A gripper's piston and the wedge above it are joined by a rod that slides 13 mm through a bronze bush of about 11.98 mm bore and an O-ring of 11.3 mm free opening. Its lower end stands in a 12 mm socket of the piston, 6 mm deep, its upper end in a 12 mm socket of the wedge, 5 mm deep; the two socket floors are 45 mm apart. One M6 screw enters each end, 8.5 mm from below and 22 mm from above when tight. During assembly, springs hold the piston 19.5 mm too low, and the upper screw has to draw it in. The pull reaches 2,230 N, no air may leak along the inside, and 400 are made each year.

A rod that runs through a seal in damp air asks for a hard, rust-resistant surface. I take quenched and tempered 420 stainless bar, turn and tap both ends, and grind the outside centreless to 11.95 mm. That leaves about 0.03 mm of play in the bush.

The socket floors fix the length at 45 mm. The upper thread is 25.5 mm deep. With the piston 19.5 mm low, a screw that ends up 22 mm in already has 2.5 mm of thread to pull with. The lower thread is 12 mm deep. The two drillings stop 4.3 mm apart, and this solid piece keeps the air from passing.

The sections round the two threads are the weakest: 2,230/(π/4 x (11.95² - 6²)) = 27 MPa. The top end tapers at 20 degrees over 1.5 mm to 10.9 mm, so it enters the O-ring before it starts to stretch it.

The model, in OpenSCAD:

```openscad
// Piston rod.

$fn = 96;
eps = 0.01;

STEP_H = 5.5;
LEAD = 0.3;
SPIGOT_H = 2;
PISTON_Z = STEP_H + SPIGOT_H;
PISTON_H = 20.5;
PISTON_TOP = PISTON_Z + PISTON_H;
WEDGE_Z = 62;
ROD_D = 12;
ROD_PLAY = 0.05;
ROD_LEAD_L = 1.5;
ROD_LEAD_ANGLE = 20;  // the top end's cone starts inside the rod ring's bore
PISTON_SOCKET_DEPTH = 6;
WEDGE_SOCKET_DEPTH = 5;
ROD_Z = PISTON_TOP - PISTON_SOCKET_DEPTH;
ROD_L = WEDGE_Z + WEDGE_SOCKET_DEPTH - ROD_Z;
// [d, pitch, depth, drilled]: depths of the tap's tip, three pitches or more past the screw's, and of the core hole
// both blind: no air passes through the rod
ROD_LOWER_THREAD = [6, 1, 12, 13.6];
ROD_UPPER_THREAD = [6, 1, 25.5, 27.1];

// A hole that starts at the origin, on a face that looks up.
module hole(d, depth, lead = 0) {
    translate([0, 0, -depth])
        cylinder(d = d, h = depth + eps);
    if (lead > 0)
        translate([0, 0, -lead])
            cylinder(r1 = d / 2, r2 = d / 2 + lead + eps, h = lead + eps);
}

module tapped(thread, lead = 0) {
    hole(thread[0] - thread[1], thread[3]);
    hole(thread[0], thread[2], lead);
}

r = (ROD_D - ROD_PLAY) / 2;
cone = ROD_LEAD_L * tan(ROD_LEAD_ANGLE);

module rod() {
    difference() {
        rotate_extrude()
            polygon([
                [0, 0], [r - LEAD, 0], [r, LEAD],
                [r, ROD_L - ROD_LEAD_L], [r - cone, ROD_L], [0, ROD_L]
            ]);
        rotate([180, 0, 0])
            tapped(ROD_LOWER_THREAD);
        translate([0, 0, ROD_L])
            tapped(ROD_UPPER_THREAD, lead = LEAD);
    }
}

rod();
```
